We need the upright of a floor-standing lifting arm, 120 a year. Take the top of the floor plate as level 0; the upright stands on it. At level 1,675 it carries a flange ring with a 140 mm bore. The washers under that flange reach in to a radius of 110 mm, so stay well inside them.

The arm puts 8,400 N m of bending and about 6 kN of weight on the flange. It turns all the way round, so the bending comes from every side and reverses, over 800,000 lifts. Four gussets brace the lowest 400 mm.

An air hose hangs inside in a loop 120 mm wide. It enters at level 1,425 through a round boss of 44.7 mm diameter, set radially in one wall. The room is damp and dusty.

Bending from every side asks for a round tube. I take 170 mm outside with a 10 mm wall, in S355, which welds well to plate, flange and gussets.

The section modulus is 190,000 mm³, so 8,400 N m gives 44 MPa clear of the hose's hole, and half a turn later the same spot sees −44 MPa. A 5 mm wall would see 81 MPa. Weld life falls with about the cube of stress, so it would last a sixth as long.

The 150 mm bore leaves 15 mm on each side of the hose loop. The outside, at 85 mm radius, leaves 25 mm to the flange's washers for the weld and a spanner.

The tube is sawn to 1,675 mm. It also gets one 45 mm hole at level 1,425, through one wall, 0.3 mm larger than the boss so that it slips in before welding. Less that hole, the section modulus is about 144,000 mm³, so a nominal 58 MPa there even if the boss carries nothing. Stress crowds at a hole, though: the edge of an open one sees about three times the tube's 44 MPa, some 130 MPa. That is under S355's yield of 355 MPa, but it reverses as the arm turns, and a swing of 260 MPa beside a weld lasts only some 100,000 lifts. So the boss must carry its share, welded all round. The IIW's fatigue class for a pipe of up to 50 mm, fillet-welded through a plate, is a swing of 71 MPa for 2 million cycles, with the hole's crowding included. By the cube that is 96 MPa for 800,000. The tube swings by 88 MPa, from 44 to −44, so it lasts, but with less than a tenth to spare: the boss's weld is the first place to look for cracks.

The part in FreeCAD (millimetres):

```python
"""Column."""

import FreeCAD as App
import Part
from FreeCAD import Vector

BASE_T = 25
COLUMN_D, COLUMN_WALL, COLUMN_TOP = 170, 10, 1700
INLET_Z = 1450
INLET_HOLE = 45

height = COLUMN_TOP - BASE_T
tube = Part.makeCylinder(COLUMN_D / 2, height)
tube = tube.cut(Part.makeCylinder(COLUMN_D / 2 - COLUMN_WALL, height))

inlet = Part.makeCylinder(
    INLET_HOLE / 2,
    3 * COLUMN_WALL,
    Vector(COLUMN_D / 2 - 2 * COLUMN_WALL, 0, INLET_Z - BASE_T),
    Vector(1, 0, 0),
)
tube = tube.cut(inlet)

result = tube
Part.show(result)
```
